Design the fixed half of a reading lamp's tilt joint. Datum: where the pivot axis crosses the arm's axis.

The arm is a tube, 14 outside and 11 inside, ending 29 from the datum, with a 2.5 pin hole on top at 36. The moving housing is a barrel, 26 across, from -12 to +12 along the pivot. Its 20.5 bore is open at -12. At the other end, a wall from 9.5 to 12 has an 8.3 hole. A slot 14.6 wide lets you out to the arm, and its ends stop the tilt. The housing's stem, which takes the cord on, points straight down at one stop, and 91.5 degrees further round, away from the arm, at the other. Near that second stop the slot also runs out through the barrel's open end, so that you can slide in along the pivot, neck and all.

Nylon washers, 8.4 x 19 x 1, lie on both sides of that wall. Outside follow a steel washer that must not turn, springs and an M8x1 nut, pressing with 410 N; the nut's thread starts at 15.9, and its blind end is at 26.5.

A flat cord, 6.5 x 3.7, passes from arm to housing, bent at no less than radius 11. A hand can load the neck with 5 N m. Dry rooms, 20,000 a year.

Journal and stud share one axis, and the neck meets it at right angles round a curved cord passage. At this volume I cast them as one piece in zinc, then turn and thread the stud and drill the neck.

The drum is 20.2 across, 0.15 clear a side in the barrel. Its shoulder at 8.5 carries the inner washer. A 24 head closes the barrel's open end with a 0.5 gap.

The stud is 8 across with two flats 6 apart, which hold the steel washer still. It ends at 25.5, 1 short of the nut's blind end, so the nut can be tightened to set the friction.

The neck is 14 across in the 14.6 slot, then widens to 16 as a shoulder for the arm. A spigot, 10.75 across and 16 long, is bonded in the tube and pinned. With its 7.5 bore, 5 N m gives about 54 MPa there.

Inside, the cord turns over a round saddle of radius 11 on its centre line. The cord's room opens away from the neck, so a slide can form it. A pocket thins the journal.

The part in FreeCAD (millimetres):

```python
"""Pivot drum. Drum, stud and neck in one. The pivot's axis is z, and the lock pin enters the neck from -x."""

import math

import FreeCAD as App
import Part
from FreeCAD import Vector

ROOT_DEPTH = 0.7
CORD_BORE, MOUTH = 7.5, 0.4  # bore, and the chamfer that spares the cord
SPIGOT_D, SPIGOT_L = 10.75, 16  # of the neck in the arm
BARREL_D = 26
BARREL_L = 24
END_WALL = 2.5
FRICTION_T = 1
DRUM_D, DRUM_HEAD_D, DRUM_HEAD_T = 20.2, 24, 2.5
DRUM_SHOULDER = BARREL_L / 2 - END_WALL - FRICTION_T
DRUM_BACK = -BARREL_L / 2 - 0.5
SADDLE_R, CHANNEL_OPEN = 11, 8.2  # the cord's bend in the drum, and the width of its room
STUD_D = 8
STUD_THREAD = (14.5, 23.5)
STUD_FLAT = 3
DOG_D = 5.5
KEYED_T = 1.5
SPRING_H = 0.71
SPROD_L = BARREL_L / 2 + FRICTION_T + KEYED_T
CAP_RECESS = 3.4
CAP_HOLE_L = 14
CAP_AT = SPROD_L + 2 * SPRING_H - CAP_RECESS
STUD_CLEAR = 1  # under the cap nut's floor, so that the friction can be set
STUD_END = CAP_AT + CAP_HOLE_L - STUD_CLEAR
NECK_D, NECK_SHANK_D, ARM_END = 16, 14, 29
LOCK_PIN_D = 2.5
LOCK_PIN_AT = 36

X, Y, Z = Vector(1, 0, 0), Vector(0, 1, 0), Vector(0, 0, 1)


def section(*corners):
    """Half section of a round piece, through corners (r, z) or (r, z, fillet radius)."""
    points = [Vector(c[0], 0, c[1]) for c in corners]
    edges = []
    last = points[0]
    for i in range(1, len(corners)):
        corner = points[i]
        if len(corners[i]) == 3:
            radius = corners[i][2]
            before = (points[i - 1] - corner).normalize()
            after = (points[i + 1] - corner).normalize()
            half_angle = before.getAngle(after) / 2
            setback = radius / math.tan(half_angle)
            start, end = corner + before * setback, corner + after * setback
            middle = corner + (before + after).normalize() * (radius / math.sin(half_angle) - radius)
            edges.append(Part.LineSegment(last, start).toShape())
            edges.append(Part.Arc(start, middle, end).toShape())
            last = end
        else:
            edges.append(Part.LineSegment(last, corner).toShape())
            last = corner
    edges.append(Part.LineSegment(last, points[0]).toShape())
    return Part.Face(Part.Wire(edges))


def drafted_slot(length, width, depth, draft):
    """A round-ended slot along x, from y = 0 toward +y, where the draft widens it."""
    r, reach = width / 2, (length - width) / 2
    wide = r + depth * math.tan(math.radians(draft))
    middle = Part.Face(Part.makePolygon([
        Vector(-reach, 0, -r),
        Vector(-reach, 0, r),
        Vector(-reach, depth, wide),
        Vector(-reach, depth, -wide),
        Vector(-reach, 0, -r),
    ])).extrude(Vector(2 * reach, 0, 0))
    end = Part.Face(Part.makePolygon([
        Vector(reach, 0, 0),
        Vector(reach, 0, r),
        Vector(reach, depth, wide),
        Vector(reach, depth, 0),
        Vector(reach, 0, 0),
    ])).revolve(Vector(reach, 0, 0), Y, 180)
    return middle.multiFuse([end, end.rotated(Vector(), Y, 180)]).removeSplitter()


def drum_blank():
    """Head, drum and stud; the head's faces lean for draft."""
    r, head, stud, dog, back = DRUM_D / 2, DRUM_HEAD_D / 2, STUD_D / 2, DOG_D / 2, DRUM_BACK - DRUM_HEAD_T
    body = (head, back + 0.4, 1.2), (head, DRUM_BACK - 0.1), (r, DRUM_BACK), (r, DRUM_SHOULDER), (stud, DRUM_SHOULDER)
    tip = (stud, STUD_THREAD[1] - ROOT_DEPTH), (dog, STUD_THREAD[1] + 0.5), (dog, STUD_END - 0.3), (dog - 0.3, STUD_END)
    half = section((0, back), *body, *tip, (0, STUD_END))
    return half.revolve(Vector(), Z, 360)


def drum_form(blank):
    """A blank with the neck toward -y, and the stud's flats for the keyed washer."""
    shank, r, spigot, end = NECK_SHANK_D / 2, NECK_D / 2, SPIGOT_D / 2, ARM_END + SPIGOT_L
    half = section((0, 0), (shank, 0), (shank, BARREL_D / 2 + 1), (r, BARREL_D / 2 + 4, 8), (r, ARM_END - 0.1, 1.5), (spigot, ARM_END), (spigot, end - 0.5), (spigot - 0.5, end), (0, end))
    neck = half.revolve(Vector(), Z, 360).rotated(Vector(), X, 90)
    flats = [
        Part.makeBox(STUD_D, DRUM_D, STUD_END, Vector(x, -DRUM_D / 2, DRUM_SHOULDER + FRICTION_T))
        for x in (-STUD_FLAT - STUD_D, STUD_FLAT)
    ]
    return blank.fuse(neck).cut(flats).removeSplitter()


def drum_hollows():
    """Both open toward +y: the cord's room, in which it bends over a round saddle toward +x, and a pocket that thins the journal."""
    saddle = (
        Part.makeCylinder(SADDLE_R, DRUM_D, Vector(0, 0, -DRUM_D / 2))
        .cut(Part.makeTorus(SADDLE_R, CORD_BORE / 2))
        .translated(Vector(SADDLE_R, -SADDLE_R, 0))
    )
    room = (
        drafted_slot(SADDLE_R + CHANNEL_OPEN, CHANNEL_OPEN, 3 * SADDLE_R, 1.3)
        .translated(Vector(SADDLE_R / 2, -SADDLE_R, 0))
        .cut(saddle)
    )
    pocket = drafted_slot(10, 2.5, 2 * SADDLE_R + 5, 1.5)
    floor = min(pocket.Faces, key=lambda face: face.CenterOfMass.y)
    pocket = pocket.makeFillet(0.6, floor.Edges).translated(Vector(0, -5, DRUM_BACK + 4))
    return room.fuse(pocket)


lock_pin = Part.makeCylinder(LOCK_PIN_D / 2, NECK_D, Vector(0, -LOCK_PIN_AT, 0), -X)

neck_end = Vector(0, -ARM_END - SPIGOT_L, 0)
cord_bore = Part.makeCylinder(CORD_BORE / 2, ARM_END + SPIGOT_L - SADDLE_R, neck_end, Y).fuse(
    Part.makeCone(CORD_BORE / 2 + MOUTH, CORD_BORE / 2, MOUTH, neck_end, Y)
)

drum = (
    drum_form(drum_blank())
    .cut(drum_hollows())
    .cut(cord_bore)
    .cut(lock_pin)
    .removeSplitter()
)

result = drum
Part.show(result)
```
